Everything in a robot's 1.6 kg screen head hangs on this frame, which nods 40 degrees, chin upward from rest, on a fixed yoke 126 mm wide. From the face's centre on the glass, the face rim's screw bosses end 10.5 mm back at 52 across and 106 up and down; the nod axis lies 53.4 down and 51.9 back, with 10 mm stub pilots and three M3 screws on an 11 mm radius each side, and the yoke reaches 38 mm forward of it; a computer needs M3 supports at 46 across, 4 and 68 up, and the rear cover M4 spacers at 51 across and 7 down, and 58 across and 68 up. The neck's guards need 44 mm each side below 18 down, a 35 x 11 mm camera sits 107 up, and on the robot's right a 9 mm buffer at 24 mm radius, 13.5 degrees below square at rest, stops the nod with 204 N and a spring's M3 post stands 22 above and 9 behind the axis; 1,000 a year.

The frame has to join a flat screen to an axis well behind it, so it is a channel with two ears: a web against the rim's bosses, and an ear on each side of the yoke. The ears are 134 mm apart inside, 4 mm clear of the yoke on each side, which leaves room for the stub screws' nuts.

At 1,000 a year I laser-cut and bend it from 2 mm 5052 aluminium. The web's back is 39.4 mm from the axis and clears the yoke's 38. Flanges 14 mm deep stiffen it along its 224 mm.

The web is open 90 mm wide from its lower edge to 12 mm below the centre, for the neck, and 56 mm wide at the top, for the camera.

The right ear has a curved slot, 10 mm wide, round the buffer. Its ends stop the nod just past each limit, at 204/(9 x 2) = 11 MPa. Self-clinching nuts and standoffs give the thin sheet its threads.

CAD program (CadQuery, mm):

```python
"""Head frame; its ears carry the nod stubs. Drawn from the face's centre on the glass: x to the robot's right (LEFT is the robot's own left only in the robot's frame), y up the face, z back."""

import math
import cadquery as cq

FACE_AT, FACE_TILT = (0, -38, 1079), 13.5
FACE = cq.Plane(FACE_AT, (-1, 0, 0), (0, math.cos(math.radians(FACE_TILT)), -math.sin(math.radians(FACE_TILT))))
FAR = 1500


def both(*spots):
    """The spots and their mirror images about the centre line."""
    return [(way * x, *rest) for x, *rest in spots for way in ((1, -1) if x else (1,))]


def four(x, y, about=(0, 0)):
    return [(about[0] + a * x, about[1] + b * y) for b in (-1, 1) for a in (1, -1)]


def polar(radius, degrees):
    return radius * math.cos(math.radians(degrees)), radius * math.sin(math.radians(degrees))


SHEET = 2
BOARD_EDGE = 4  # from a board's edge to its holes
OVERTRAVEL = 3
NOD_Z = 1015
NOD_RANGE = (0, 40)
THROAT_X = 42.7
EAR_X = 67
STUB_PILOT = 10
STUB_HOLES = [polar(11, a - FACE_TILT) for a in (0, 120, 240)]
NOD_STOP_R = 24
BUFFER_D = 9
HEAD_ANCHOR = (-31, 60.5)
FRAME_AT = 10.5
FRAME_SCREWS = four(52, 106)
HEAD_POSTS = both((51, -7), (58, 68))
TABLET_Y = 36
TABLET_SIZE = (72, 100)


def holes(spots, d, plane="XY"):
    """Rods to drill with, square to plane and FAR to each side of it."""
    return cq.Workplane(plane).pushPoints(spots).circle(d / 2).extrude(FAR, both=True)


NOD_IN_FACE = FACE.toLocalCoords(cq.Vector(0, 0, NOD_Z)).toTuple()


def board_holes(size, about=(0, 0)):
    return four(size[0] / 2 - BOARD_EDGE, size[1] / 2 - BOARD_EDGE, about)


TABLET_SCREWS = board_holes(TABLET_SIZE[::-1], (0, TABLET_Y))
M3_CLINCH = 4.2


def channel(half, top, legs, depth, t, radius):
    """A U of sheet along y: its web's outer face at z = top, its legs from half outward, running to z = legs."""
    outer = (
        cq.Workplane("XY", origin=(0, 0, top))
        .box(2 * (half + t), depth, legs - top, centered=(True, True, False))
        .edges("|Y and <Z")
        .fillet(radius + t)
    )
    inner = (
        cq.Workplane("XY", origin=(0, 0, top + t))
        .box(2 * half, depth + 2, legs - top, centered=(True, True, False))
        .edges("|Y and <Z")
        .fillet(radius)
    )
    return outer.cut(inner)


half, (_, low, deep) = FRAME_SCREWS[-1][1] + 6, NOD_IN_FACE
lip = FRAME_AT + 14

frame = channel(EAR_X, FRAME_AT, lip, 2 * half, SHEET, SHEET)
for x in (EAR_X, -EAR_X - SHEET):
    ear = (
        cq.Workplane("YZ", origin=(x, 0, 0))
        .polyline([(low - 36, lip), (low - 22, deep + 22), (low + 30, deep + 22), (low + 58, lip)])
        .close()
        .extrude(SHEET)
        .edges("|X and >Z")
        .fillet(14)
    )
    frame = frame.union(ear)

for y, size in ((half, (56, 26)), (-67, (2 * THROAT_X + 4.6, 110))):
    opening = (
        cq.Workplane("XY", origin=(0, y, FRAME_AT))
        .box(*size, SHEET, centered=(True, True, False))
        .edges("|Z")
        .fillet(5)
    )
    frame = frame.cut(opening)

frame = (
    frame.cut(holes(FRAME_SCREWS, 3.5))
    .cut(holes(HEAD_POSTS, 4.5))
    .cut(holes(TABLET_SCREWS, M3_CLINCH))
    .cut(holes([(low, deep)], STUB_PILOT + 0.2, "YZ"))
    .cut(holes([(low + y, deep + z) for y, z in STUB_HOLES], M3_CLINCH, "YZ"))
)

anchor = cq.Workplane("YZ", origin=(EAR_X, 0, 0)).center(*HEAD_ANCHOR).circle(M3_CLINCH / 2).extrude(5, both=True)
frame = frame.cut(anchor)

middle = -90 - FACE_TILT
start, end = middle - NOD_RANGE[1] - OVERTRAVEL, middle - NOD_RANGE[0]
inside, outside = NOD_STOP_R - (BUFFER_D + 1) / 2, NOD_STOP_R + (BUFFER_D + 1) / 2
nod_slot = (
    cq.Workplane("YZ", origin=(EAR_X, low, deep))
    .moveTo(*polar(outside, start))
    .threePointArc(polar(outside, (start + end) / 2), polar(outside, end))
    .tangentArcPoint(polar(inside, end), relative=False)
    .threePointArc(polar(inside, (start + end) / 2), polar(inside, start))
    .tangentArcPoint(polar(outside, start), relative=False)
    .close()
    .extrude(SHEET)
)
frame = frame.cut(nod_slot)

result = frame
```
